Operators lead a robot's tool by a hollow nylon grip that stands out to one side. This part is the grip's backbone. Distances are from the tool's axis. It is held on the underside of an aluminium disc, 12 mm thick and Ø86, which you may recess; the disc has M3 threads at 31.5 and 39 mm. Screw heads beside it leave 24 mm of width. A plastic collar lies flat against that underside, so nothing may stand below it. The grip reaches from 43.5 to 116 mm, is 5 mm high inside, and is fixed from above by M3 screws at 63 and 86 mm. A knock of 150 N, downward at the grip's tip, must not bend the part for good. 3,000 a year.

The height is tight, so strength has to come from the steel. A flat bar, 14 × 3 mm, runs from 24 to 100 mm. It lies flush in a recess in the disc, under countersunk screws.

The weakest section is at the outer countersink, 39 mm out, where the section modulus falls to 13 mm³. The knock gives 150 × 77 ÷ 13 = about 890 MPa there. Mild steel would bend at a quarter of that. 42CrMo4 hardened to 40 HRC yields at about 1,100.

The bar is cut by laser and drilled in a jig before it is hardened. The grip's screws go into M3 threads in the bar itself, so no nuts are needed below. Blackening protects it.

CAD program (FreeCAD, mm):

```python
"""Paddle lever."""

import FreeCAD as App
import Part
from FreeCAD import Vector

CLEARANCE_HOLE = {2: 2.2, 3: 3.4, 4: 4.5, 5: 5.5, 6: 6.6, 8: 8.5}
PADDLE_SCREWS = (63, 86)
LEVER_START, LEVER_END, LEVER_WIDTH, LEVER_THICKNESS, LEVER_SCREWS = 24, 100, 14, 3, (31.5, 39)

part = Part.makeBox(
    LEVER_END - LEVER_START, LEVER_WIDTH, LEVER_THICKNESS, Vector(LEVER_START, -LEVER_WIDTH / 2, 0)
)
corners = [e for e in part.Edges if e.BoundBox.ZLength > LEVER_THICKNESS / 2]
part = part.makeFillet(3.5, corners)

for x in LEVER_SCREWS:
    part = part.cut(Part.makeCylinder(CLEARANCE_HOLE[3] / 2, LEVER_THICKNESS + 2, Vector(x, 0, -1)))
    # 90 degree countersink, open at the underside
    part = part.cut(Part.makeCone(3.4, 0, 3.4, Vector(x, 0, 0)))
for x in PADDLE_SCREWS:
    part = part.cut(Part.makeCylinder(1.5, LEVER_THICKNESS + 2, Vector(x, 0, -1)))

result = part
Part.show(result)
```
